The rear of a shop robot's ABS hood has an opening for a recess, from which a range camera watches the floor behind. Measured from the hood's lower rear edge, the opening is 201 mm high, 258 mm wide at the foot and 213 mm at the top, with 46 mm upper corners, in a wall 3 mm thick. The camera looks out and about 35 degrees down through a 60 × 22 mm window, centred 186 mm up and 19 mm in, with a field of 60 by 45 degrees that nothing may cut, and its 76 × 23 mm holder is glued behind the window; 150 are needed a year.

The camera needs a wall that overhangs, so that it looks down and is sheltered from dust and knocks. Formed as a panel that is pulled straight to the rear, the whole recess stays open to the tool, ceiling included.

I form it from 3 mm ABS, which bonds well to the ABS hood, and then rout outline and window. The recess has a floor that leans in by 9.5 degrees and walls at 45 degrees to it. The ceiling therefore faces 35.5 degrees down, as the camera asks, and the side walls splay out of its field.

Round the recess, a flange follows the hood's inside with 0.2 mm for glue. It laps 15 mm behind the opening at the sides and top, enough for a bond that also hides the panel's own edge. At the foot the panel ends level with the hood.

The window's opening is 60 × 22 mm with 3.5 mm corners. The ceiling is flat around it, so the holder seats fully.

The model, in build123d:

```python
"""Scoop panel, placed as in the robot: z is the height above the floor, and the rear lies toward -y.

The middle of the hood's lower rear edge is at x = 0, y = -223.4, z = 677.
"""

import functools
import math
from build123d import *

def tan(degrees):
    return math.tan(math.radians(degrees))


def sin(degrees):
    return math.sin(math.radians(degrees))


def cos(degrees):
    return math.cos(math.radians(degrees))


SIDES = (-1, 1)
FAR = 2100  # longer than the robot, for cuts that go right through
WALL = 3  # formed ABS
LAP_BOND = 0.2
SHELL_Z = 297
HOOD_Z = 677
LEAN = 5.5  # of the body's sides and rear
TAPER = 2  # the sides close in toward the front
SPLIT_Y = -141  # widest line, where the rear covers end
HALF = 266
REAR_Y = -260


def leaned(z):
    return (z - SHELL_Z) * tan(LEAN)


SEAM_PLAN = (HALF - leaned(HOOD_Z), (REAR_Y + leaned(HOOD_Z), 80, 2), (312, 38, 4))
HOOD_ROWS = [(HOOD_Z, SEAM_PLAN), (850, (HALF - leaned(850), (-218, 70, 2), (281, 45, 4))), (1020, (HALF - leaned(1020), (-214, 60, 2), (212, 55, 4)))]
ROOF = [(-240, 919), (-90, 961), (40, 984), (140, 990), (220, 979), (300, 942)]  # y, z
ROOF_EDGE_R = 32
SCOOP_Y, SCOOP_TILT, SCOOP_H = -221, 9.5, 172  # the rear scoop's floor: foot, lean, height
SCOOP_FOOT_W, SCOOP_TOP_W, SCOOP_R = 262, 176, 24
SCOOP_MOUTH, SCOOP_LAP = (260, 213, 878, 46), 15  # foot width, top width, top, corner; an undercut can't be formed, so the scoop is a panel that laps behind the hood
PORT_W = 60
PORT_H = 22
PORT_R = 3.5
HEIGHT = 2000


def panel(plane, w, h, r=0, at=(0, 0)):
    """A rectangle with round corners on a plane."""
    with BuildSketch(plane) as outline:
        with Locations(at):
            RectangleRounded(w, h, r) if r else Rectangle(w, h)
    return outline.sketch


def corner(outline, end):
    """Centre of an outline's right rear (-1) or right front (1) corner."""
    y, r, bow = outline[1 if end < 0 else 2]
    x = (outline[0] - r / cos(TAPER) - (y - end * r - SPLIT_Y) * tan(TAPER)) / (1 - end * tan(bow / 2) * tan(TAPER))
    return x, y - end * (r + x * tan(bow / 2))


def plan(z, outline, inset=0):
    """The body's level outline at height z: bowed ends, round corners and straight sides."""
    with BuildSketch(Plane.XY.offset(z)) as section:
        with BuildLine():
            flanks = []
            for end, (y, r, bow) in zip(SIDES, outline[1:]):
                cx, cy = corner(outline, end)
                right = [(cx + (r - inset) * cos(a), cy + (r - inset) * sin(a)) for a in (TAPER, end * 45, end * (90 - bow))]
                left = [(-px, py) for px, py in right[::-1]]
                ThreePointArc(*right)
                ThreePointArc(right[-1], (0, y - end * inset), left[0])
                ThreePointArc(*left)
                flanks.append((right[0], left[-1]))
            for ends in zip(*flanks):
                Line(*ends)
        make_face()
    return section.sketch


def trapezium(plane, foot_w, top_w, foot, top, r):
    with BuildSketch(plane) as outline:
        Polygon((-foot_w / 2, foot), (foot_w / 2, foot), (top_w / 2, top), (-top_w / 2, top), align=None)
        fillet(outline.vertices().group_by(Axis.Y)[-1], r)
    return outline.sketch


def above_roof(inset):
    with BuildSketch(Plane.YZ.offset(-HALF)) as air:
        with BuildLine():
            roof = Spline(*[(y, z - inset) for y, z in ROOF])
            Polyline(roof @ 1, (ROOF[-1][0], FAR), (ROOF[0][0], FAR), roof @ 0)
        make_face()
    return air.sketch


@functools.cache
def hood_form(inset=0):
    with BuildPart() as form:
        loft([plan(z, outline, inset) for z, outline in HOOD_ROWS])
        extrude(above_roof(inset), 2 * HALF, mode=Mode.SUBTRACT)
        fillet(form.faces().sort_by_distance((0, 0, HEIGHT))[0].edges(), ROOF_EDGE_R - inset)
    return form.part


SCOOP_FLOOR = Plane((0, SCOOP_Y, HOOD_Z), (1, 0, 0), (0, -cos(SCOOP_TILT), sin(SCOOP_TILT)))
SCOOP_PORT = SCOOP_FLOOR.location * Location((0, SCOOP_H + 14, 14), (45, 0, 0))  # middle of the scoop's ceiling


@functools.cache
def scoop_form(grow=0):
    """The hollow in the hood's rear: a leaning floor with walls at 45 degrees."""
    flare = (SCOOP_FOOT_W - SCOOP_TOP_W) / SCOOP_H
    with BuildPart() as form:
        rims = [(rise, rise + grow / cos(45)) for rise in (-grow, 45)]
        loft([trapezium(SCOOP_FLOOR.offset(rise), SCOOP_FOOT_W + 2 * out + (30 + out) * flare, SCOOP_TOP_W + (2 - flare) * out, -30 - out, SCOOP_H + out, SCOOP_R + out) for rise, out in rims], ruled=True)
        fillet(form.faces().sort_by(Axis((0, 0, 0), SCOOP_FLOOR.z_dir))[0].edges(), 6 + grow)
    return form.part


def scoop_outline(grow=0):
    foot_w, top_w, top, r = SCOOP_MOUTH
    return trapezium(Plane.XZ, foot_w + 2 * grow, top_w + 2 * grow, HOOD_Z - 10, top + grow, r + grow)


with BuildPart() as room:
    add(hood_form(2 * WALL + LAP_BOND))
    add(scoop_form(WALL), mode=Mode.SUBTRACT)
with BuildPart() as scoop:
    add(hood_form(WALL + LAP_BOND))
    add(scoop_form(), mode=Mode.SUBTRACT)
    extrude(scoop_outline(SCOOP_LAP), FAR, mode=Mode.INTERSECT)
    add(room.part, mode=Mode.SUBTRACT)
    extrude(panel(Plane(SCOOP_PORT), PORT_W, PORT_H, PORT_R), 2 * WALL, both=True, mode=Mode.SUBTRACT)

result = scoop.part
```
